We need the iron core of a small three-phase, two-pole motor whose rotor runs outside it. Take the core's lower face as datum.

- Inside: a fixed tube, 26.97 mm in diameter, with a foot of 27.03 over the lowest 6 mm. The core slides on and grips the foot.
- Outside: a rotor of 66.5 mm bore and 22 mm length, level with the datum. The air gap is 0.25 mm.
- Winding: 960 turns a phase of 0.212 mm wire, star-connected on 200 V, 50 Hz. The wire goes in from outside.
- Plastic insulation up to 1.3 mm thick is moulded into the slots. Keep the bare copper under half of the room that remains.

Starting torque is 0.25 N m at 220 V. The core lives in a motor that may reach 130 °C. We build 20,000 a year.

The bore is 27 and the outside 66, which leaves the 0.25 gap. The length of 22 matches the rotor: 44 sheets of 0.5 electrical steel, punched, interlocked, then ground inside and out.

Twelve slots give two per pole and phase, so each holds 480 wires. Their bare copper is 17 mm² in about 57 mm² of lined slot, or 30 %.

Flux sets the iron. 115 V a phase needs about 0.56 mWb a pole. Six teeth 4 wide and 22 long carry it at a peak of (π/2) × 0.56 / 0.528 = 1.7 T. The back iron takes half the pole flux, equal to 24/π = 7.6 mm of tooth width, so it is 7.5 thick.

The teeth spread at the tip and leave 2.5 mouths for the wire. The tips are 1.4 thick, nearly three sheets, which punches cleanly. Slot corners have a 1.8 radius.

CAD program (build123d, mm):

```python
"""Stator core."""

from build123d import *

STACK_H = 22
STATOR_R = 33
STATOR_BORE_R = 13.5
SLOTS, TOOTH_W, SLOT_R0, SLOT_R1, SLOT_CORNER, SLOT_MOUTH = 12, 4, 21, 31.6, 1.8, 2.5
OUTWARD = (Align.MIN, Align.CENTER)


def stator_slot(inset):
    """The slot between the first two teeth, less a lining of this thickness."""
    with BuildSketch() as slots:
        Circle(SLOT_R1 - inset)
        Circle(SLOT_R0 + inset, mode=Mode.SUBTRACT)
        with PolarLocations(0, SLOTS):
            Rectangle(STATOR_R, TOOTH_W + 2 * inset, align=OUTWARD, mode=Mode.SUBTRACT)
    slot = slots.faces().sort_by(Axis((0, 0, 0), Vector(1, 0).rotate(Axis.Z, 180 / SLOTS)))[-1]
    return slot.fillet_2d(SLOT_CORNER - inset, slot.vertices())


stock = 0

with BuildPart() as core:
    with BuildSketch():
        Circle(STATOR_R + stock)
        Circle(STATOR_BORE_R - stock, mode=Mode.SUBTRACT)
        with PolarLocations(0, SLOTS):
            add(stator_slot(0), mode=Mode.SUBTRACT)
        with PolarLocations(SLOT_R1, SLOTS, 180 / SLOTS):
            Rectangle(SLOT_R1 - SLOT_R0, SLOT_MOUTH, mode=Mode.SUBTRACT)
    extrude(amount=STACK_H)

result = core.part
```
